Body of a linear axis, 800 a year. Heights are from the machine bed, y from the centre line.

- Length 880, between two end blocks held by M8 at (y ±92.5, z 91.5) and (±56.5, 9), with 5 mm dowels at (±95, 39).
- Two rails, 23 wide, at y ±65 on z 33. Each is screwed to a tapped bar 12 × 6 with its top at z 29.5. One rail sets the line.
- A sealing strip 25 × 1 runs over each rail at z 93.5 and returns at z 17.5.
- Carriages sweep y ±89 from z 39 to 83.5, and y ±33 down to z 23. Their 15 mm ribs rise at y ±65. A separate cover closes the top within y ±56.
- Bed: 200 wide; T-nuts DIN 508 M6 × 8 at y ±89, or side clamps.
- Grease gun enters at x ±102, z 78, both sides.
- Magnets in one carriage, at z 78, trip switches in a slot along either side wall.

A runner block presses with 6.9 kN. Chips and oil mist fall on it; top below 100.

Nearly everything here runs the full length, so the section is extruded in 6063-T6 and the die makes the slots, strip grooves and M8 screw ports. Milling is left for what must be true: base, side edges, ends and rail seats.

The reference rail gets a shoulder 3 mm high. The other seat has 0.5 mm of side room, so that rail can be aligned. The bar slot is 12.8 × 7 with a 7 mm neck.

Each rail stands over its strip's 27 × 3 return channel. Toward the middle, the seat stands on a wall 6 mm thick at its narrowest, and its load acts 8.7 mm to the side of that wall's middle. Half of 6.9 kN over 60 mm of length bends that wall alone at 83 MPa, and 6063-T6 may yield at 170. With its inner face at y ±49, the wall would be only 3.4 mm thick and, with the load 7 mm to the side of its middle, bend at 209 MPa. So the face is at ±46, where it still clears the carriages: by 3 mm in height and 13 mm to the side. The rail ties both halves of the seat together and relieves the wall further, but the wall doesn't rely on that.

Between their grooves the side walls are 8 mm thick, and 9 mm by the dowels. Between the rails the floor is hollow with 3.5 mm skins, and its top at 18 clears the carriage by 5. The T-slot mouths are flared to lead the nuts in. The dowel holes are 0.03 under size, so the pins stay in the frame.

Each of the four 16 mm grease holes is closed by a soft NBR plug with a head, taken out only for greasing at standstill. Through an open hole, chips and oil mist get in, and a fingertip can reach the moving carriage, 11 mm behind the outer face. The switch slot cuts 5.5 mm deep into each hole, so the plug reaches 7.5 mm in: 2 mm past the slot, yet 3.5 mm clear of the carriage. The heads are 2 mm thick and lie on the outer faces, so the frame is 204 wide over them, high above the bed and the side clamps' grooves. Switch cables must leave the slot before they come to a plug.

CAD program (CadQuery, mm):

```python
"""Frame."""

import math
import cadquery as cq

WIDTH, TOP, LENGTH = 200, 98, 880
SIDE, END = WIDTH / 2, LENGTH / 2
TRACK_Y = 65  # rails, ribs, slots and strips
SLOT_W = 18
SLOT_OUT = TRACK_Y + SLOT_W / 2
DIE_R = 0.5  # corners of the extrusions
EDGE_BREAK = 0.4  # cut edges that a hand meets
BREAK_RUN_OUT, BREAK_GAP = 5, 0.3  # at the end of a groove, that bevel runs out short of the corners and starts clear of the flank
CORE = {4: 3.3, 5: 4.2, 6: 5.0, 8: 6.8}
WALL_Y, LOW_WALL_Y, LOW_WALL_Z = 92, 91, 43  # inside of the side walls, which are thicker at the dowels
CLAMP_GROOVE_Z, CLAMP_GROOVE_Y = (20, 29), 89
DUCT_GROOVE_Z, DUCT_GROOVE_Y = (44, 46.5), 97
SWITCH_SLOT_Z, SWITCH_SLOT_Y, SWITCH_LIP, SWITCH_FLOOR_Z = (81.5, 86.5), 94.5, 2.5, 78.5
MARK_Z, MARK_DEPTH = 91.5, 0.8  # vee line along the wall
EDGE = 1.2  # chamfers along frame and cover
BASE_SLOT_Y, BASE_NECK, BASE_ROOM, BASE_LIP, BASE_DEPTH = 89, 8.2, 15, 5, 12.5  # for nuts DIN 508 M6 x 8, which slide in past the end blocks
NECK_FLARE_D, ROOM_FLARE_D, FLARE_H = 10, 24, 6  # arcs that break the upright edges at both ends of those slots, and lead the nuts in
FLOOR_Z, FLOOR_WALL, PLINTH_Y = 18, 3.5, 46  # hollow floor between the rails; the plinths keep 6 mm of wall beside the strips' return channels
SEAT_Z, SHOULDER_Z, LEDGE_Z, SEAT_OUT = 33, 36, 37, 77.5  # rail seats
RAIL_PLAY = 0.5  # room to align the second rail
NUT_NECK, NUT_ROOM, NUT_SLOT_Z = 7, 12.8, (22.5, 29.5)  # for the nut bars
LIP_Z, PORT_Z = 90, 85.5  # undersides of the top lip and of its screw port
GREASE_X, GREASE_Z, GREASE_HOLE, GREASE_HOLE_DEPTH = 102, 78, 16, 18  # the same in the far wall; soft plugs, 7.5 deep, close them
CORNER_SCREWS = [(92.5, 91.5), (56.5, 9)]
CORNER_THREAD = 26
DOWEL_AT = (95, 39)
DOWEL_D, DOWEL_L = 5, 24  # m6, tight in the frame and H7 in the block, whose bearing they centre on the nut's axis
PRESS = 0.03
REAM_STOCK = 0.2
GUIDE_W, GUIDE_Z = 27, (92.7, 95.3)  # grooves in frame and cover
RETURN_Z = (17, 20)  # channel under each rail
MOUTH_D, MOUTH_RUN, MOUTH_DEPTH = 25, 18, 2.5  # vee across each end of that channel, which leads the strip in
RAIL_W = 23
SIGNS = (-1, 1)


def mirrored(half):
    """A whole outline from its right half, which runs from the bottom to the top."""
    return [*half, *[(-u, v) for u, v in reversed(half)]]


def both_sides(*points):
    return [(s * u, v) for u, v in points for s in SIGNS]


def reamed(size, fit, depth):
    """A blind hole for a pin of that size, with its lead-in and the drill's end below it."""
    mouth, ream, drill = size / 2, (size + fit) / 2, (size - REAM_STOCK) / 2
    return (
        cq.Workplane("XZ")
        .polyline([
            (0, 0), (mouth + 0.3, 0), (mouth, -0.3), (ream, -0.3), (ream, -depth),
            (drill, -depth), (drill, -depth - 0.5), (0, -depth - 0.5),
        ])
        .close()
        .revolve(360, (0, 0, 0), (0, 1, 0))
        .val()
    )


def frame_section(stock=0.0):
    """The extrusion; stock is what the die leaves on the base, the feet's sides, and the rail seats and shoulders.

    The die bevels the feet's edges so far that they are still broken once the stock is off.
    """
    neck, room, seat, bevel = BASE_NECK / 2, BASE_ROOM / 2, SEAT_Z + stock, EDGE_BREAK + stock
    shoulder = TRACK_Y - RAIL_W / 2
    half = [
        (BASE_SLOT_Y - neck - bevel, -stock), (BASE_SLOT_Y - neck, EDGE_BREAK),
        (BASE_SLOT_Y - neck, BASE_LIP), (BASE_SLOT_Y - room, BASE_LIP), (BASE_SLOT_Y - room, BASE_DEPTH),
        (BASE_SLOT_Y + room, BASE_DEPTH), (BASE_SLOT_Y + room, BASE_LIP), (BASE_SLOT_Y + neck, BASE_LIP),
        (BASE_SLOT_Y + neck, EDGE_BREAK), (BASE_SLOT_Y + neck + bevel, -stock),
        (SIDE - bevel, -stock), (SIDE + stock, bevel), (SIDE + stock, CLAMP_GROOVE_Z[0] - bevel),
        (SIDE - EDGE_BREAK, CLAMP_GROOVE_Z[0]), (CLAMP_GROOVE_Y, CLAMP_GROOVE_Z[0]), (CLAMP_GROOVE_Y, CLAMP_GROOVE_Z[1]), (SIDE, CLAMP_GROOVE_Z[1]),
        (SIDE, DUCT_GROOVE_Z[0]), (DUCT_GROOVE_Y, DUCT_GROOVE_Z[0]), (DUCT_GROOVE_Y, DUCT_GROOVE_Z[1]), (SIDE, DUCT_GROOVE_Z[1]),
        (SIDE, SWITCH_SLOT_Z[0]), (SIDE - SWITCH_LIP, SWITCH_SLOT_Z[0]), (SIDE - SWITCH_LIP, SWITCH_FLOOR_Z), (SWITCH_SLOT_Y, SWITCH_FLOOR_Z),
        (SWITCH_SLOT_Y, SWITCH_SLOT_Z[1] - 2), (SWITCH_SLOT_Y + 2, SWITCH_SLOT_Z[1]), (SIDE, SWITCH_SLOT_Z[1]),
        (SIDE, MARK_Z - MARK_DEPTH), (SIDE - MARK_DEPTH, MARK_Z), (SIDE, MARK_Z + MARK_DEPTH),
        (SIDE, TOP - EDGE), (SIDE - EDGE, TOP), (SLOT_OUT + EDGE, TOP), (SLOT_OUT, TOP - EDGE),
        (SLOT_OUT, GUIDE_Z[1]), (TRACK_Y + GUIDE_W / 2, GUIDE_Z[1]), (TRACK_Y + GUIDE_W / 2, GUIDE_Z[0]), (SLOT_OUT, GUIDE_Z[0]),
        (SLOT_OUT, LIP_Z), (WALL_Y - 2 - (LIP_Z - PORT_Z), LIP_Z), (WALL_Y - 2, PORT_Z), (WALL_Y, PORT_Z),
        (WALL_Y, LOW_WALL_Z + 2), (LOW_WALL_Y, LOW_WALL_Z), (LOW_WALL_Y, LEDGE_Z),
        (SEAT_OUT + 5, LEDGE_Z), (SEAT_OUT + 1, SEAT_Z - 1), (SEAT_OUT - 1, SEAT_Z - 1), (SEAT_OUT - 1, seat),
        (TRACK_Y + NUT_NECK / 2, seat), (TRACK_Y + NUT_NECK / 2, NUT_SLOT_Z[1]), (TRACK_Y + NUT_ROOM / 2, NUT_SLOT_Z[1]),
        (TRACK_Y + NUT_ROOM / 2, NUT_SLOT_Z[0]), (TRACK_Y - NUT_ROOM / 2, NUT_SLOT_Z[0]), (TRACK_Y - NUT_ROOM / 2, NUT_SLOT_Z[1]),
        (TRACK_Y - NUT_NECK / 2, NUT_SLOT_Z[1]), (TRACK_Y - NUT_NECK / 2, seat),
        (shoulder + stock, seat), (shoulder + stock, SHOULDER_Z), (PLINTH_Y, SHOULDER_Z), (PLINTH_Y, FLOOR_Z + 4), (PLINTH_Y - 4, FLOOR_Z),
    ]
    chamber_w = PLINTH_Y - FLOOR_WALL / 2
    outline = cq.Wire.makePolygon([cq.Vector(u, v, 0) for u, v in mirrored(half)], close=True)
    corners = [
        v for v in outline.Vertices()
        if v.Y > (CLAMP_GROOVE_Z[0] + 1 if abs(v.X) > SIDE - 1 else 1) and abs(v.Y - seat) > 0.01
    ]
    section = cq.Sketch().face(outline.fillet2D(DIE_R, corners))

    def start():
        return cq.Workplane("YZ", origin=(-END, 0, 0))

    chambers = (
        start()
        .pushPoints(both_sides((FLOOR_WALL / 2 + chamber_w / 2, FLOOR_Z / 2)))
        .rect(chamber_w, FLOOR_Z - 2 * FLOOR_WALL)
        .extrude(LENGTH)
        .edges("|X")
        .fillet(3)
    )
    channels = (
        start()
        .pushPoints(both_sides((TRACK_Y, sum(RETURN_Z) / 2)))
        .rect(GUIDE_W, RETURN_Z[1] - RETURN_Z[0])
        .extrude(LENGTH)
        .edges("|X")
        .fillet(DIE_R)
    )
    cores = start().pushPoints(both_sides(*CORNER_SCREWS)).circle(CORE[8] / 2).extrude(LENGTH)
    return start().placeSketch(section).extrude(LENGTH).cut(chambers).cut(channels).cut(cores)


MOUTHS = [(x * (END + MOUTH_D / 2 - MOUTH_DEPTH), y * TRACK_Y) for x in SIGNS for y in SIGNS]
BREAK_X = END + MOUTH_D / 2 - EDGE_BREAK - BREAK_GAP
OPEN_FLANKS = [*[(z, way, CLAMP_GROOVE_Y + BREAK_RUN_OUT, SIDE) for z, way in zip(CLAMP_GROOVE_Z, SIGNS)],
               (BASE_DEPTH, 1, *[BASE_SLOT_Y + s * (BASE_ROOM / 2 - BREAK_RUN_OUT) for s in SIGNS])]
NECK_FLARE_X, ROOM_FLARE_X = (END - EDGE_BREAK + math.sqrt(d * d - w * w) / 2 for d, w in ((NECK_FLARE_D, BASE_NECK), (ROOM_FLARE_D, BASE_ROOM)))
ROOM_FLARE_Z = (BASE_LIP + BASE_DEPTH - FLARE_H) / 2

frame = (
    cq.Workplane("XY")
    .box(LENGTH, WIDTH, TOP, centered=(True, True, False))
    .faces("|X")
    .edges()
    .chamfer(EDGE_BREAK)
    .intersect(frame_section())
)
frame = frame.cut(
    cq.Workplane("XY", origin=(0, -(TRACK_Y - RAIL_W / 2), SEAT_Z))
    .box(LENGTH, 2 * RAIL_PLAY, SHOULDER_Z - SEAT_Z, centered=(True, True, False))
)

dowel_hole = reamed(DOWEL_D, -PRESS, DOWEL_L / 2)
for s in SIGNS:
    end_face = cq.Workplane(cq.Plane((s * END, 0, 0), (0, s, 0), (s, 0, 0)))
    frame = (
        frame.copyWorkplane(end_face)
        .pushPoints(both_sides(*CORNER_SCREWS))
        .hole(8, CORNER_THREAD)
        .copyWorkplane(end_face)
        .pushPoints(both_sides(DOWEL_AT))
        .cutEach(lambda loc: dowel_hole.moved(loc), True)
    )

for way in SIGNS:
    frame = frame.cut(
        cq.Workplane("XY", origin=(0, 0, sum(RETURN_Z) / 2))
        .pushPoints(MOUTHS)
        .slot2D(MOUTH_RUN + MOUTH_D, MOUTH_D, 90)
        .extrude(way * (MOUTH_DEPTH + 1), taper=45)
    )

for z, way, inner, outer in OPEN_FLANKS:
    frame = frame.cut(
        cq.Workplane("XY", origin=(0, 0, z - way * BREAK_GAP))
        .rarray(2 * BREAK_X, inner + outer, 2, 2)
        .slot2D(outer - inner + MOUTH_D, MOUTH_D, 90)
        .extrude(way * (EDGE_BREAK + 1), taper=45)
    )

for d, x, z in ((NECK_FLARE_D, NECK_FLARE_X, 0), (ROOM_FLARE_D, ROOM_FLARE_X, ROOM_FLARE_Z)):
    frame = frame.cut(
        cq.Workplane("XY", origin=(0, 0, z))
        .rarray(2 * x, 2 * BASE_SLOT_Y, 2, 2)
        .circle(d / 2)
        .extrude(FLARE_H)
    )

for s in SIGNS:
    frame = (
        frame.copyWorkplane(cq.Workplane(cq.Plane((0, s * SIDE, GREASE_Z), (1, 0, 0), (0, s, 0))))
        .pushPoints([(x * GREASE_X, 0) for x in SIGNS])
        .cskHole(GREASE_HOLE, GREASE_HOLE + 2 * EDGE_BREAK, 90, GREASE_HOLE_DEPTH)
    )

result = frame
```
